Sheet for the toothed inner core of a twelve-tooth servo motor stator, core length 74 mm.

- Datum: shaft axis, with one tooth at 0°.
- Rotor inside: 29.3 across its wrap, eight poles, 250 Hz in the iron at rated speed.
- Ring outside: bore 50.00, with two notches of 0.9 radius centred on a 50 circle at 0° and 180°. Flux must cross this joint without an air gap, and the ring may be heated to 220 °C for fitting.
- Each tooth takes 34 turns of wire, 0.7 over its enamel, laid by a flyer that can reach only from outside.
- The core passes 3.8 Nm peak to the ring.
- Winding temperature about 130 °C.
- 633,000 sheets a year.

The flyer decides the shape: slots open outward, and the teeth are joined at the bore by bridges 0.5 mm thick. The bridges leak some flux, but they make the core one piece, so the die sets the bore's roundness.

The bore is 30 mm, which leaves 0.35 mm round the wrapped rotor. Teeth 3.8 mm wide leave the rest of each 30° pitch to copper. They carry the densest flux at 250 Hz, so the strip is 0.35 mm M270-35A, stamped in a progressive die.

Outside diameter is 50.03 mm, 0.03 mm over the ring's bore. At 220 °C that bore grows by 0.12 mm, so the core drops in with 0.09 mm of play and is gripped when cold. Two round keys of 0.8 mm radius sit on opposite teeth, where there is steel behind them. Slot floors have 1 mm corner radii.

The model, in OpenSCAD:

```openscad
// Star lamination.

$fn = 360;

STAR_SHEET = 0.35;  // the teeth carry the densest flux, so the star is of thinner strip
YOKE_BORE = 50;
STAR_PRESS = 0.03;  // a shrink fit: 0.09 of play with the yoke at 220 C, and 240 MPa in the bridges once it is cold
STAR_D = YOKE_BORE + STAR_PRESS;
KEYS = 2;
KEY_R = 0.8;
BORE = 30;
BRIDGE = 0.5;
TEETH = 12;
TOOTH_W = 3.8;
SLOT_R = 1;
TOOTH_STEP = 360 / TEETH;
SLOT_FLOOR = BORE / 2 + BRIDGE;
SLOT_MOUTH = STAR_D / 2 + 2 * SLOT_R;  // far enough out that only the floor's corners round the slot

// Half the width of a winding slot, r along its centre line.
function slot_half_width(r) =
    (r * sin(TOOTH_STEP / 2) - TOOTH_W / 2) / cos(TOOTH_STEP / 2);

module slot() {
    offset(r = SLOT_R)
        offset(delta = -SLOT_R)
            polygon([
                [SLOT_FLOOR, -slot_half_width(SLOT_FLOOR)],
                [SLOT_MOUTH, -slot_half_width(SLOT_MOUTH)],
                [SLOT_MOUTH, slot_half_width(SLOT_MOUTH)],
                [SLOT_FLOOR, slot_half_width(SLOT_FLOOR)]
            ]);
}

linear_extrude(height = STAR_SHEET)
    difference() {
        union() {
            circle(d = STAR_D);
            for (i = [0 : KEYS - 1])
                rotate(i * 360 / KEYS)
                    translate([YOKE_BORE / 2, 0])
                        circle(r = KEY_R);
        }
        circle(d = BORE);
        for (i = [0 : TEETH - 1])
            rotate((i + 0.5) * TOOTH_STEP)
                slot();
    }
```
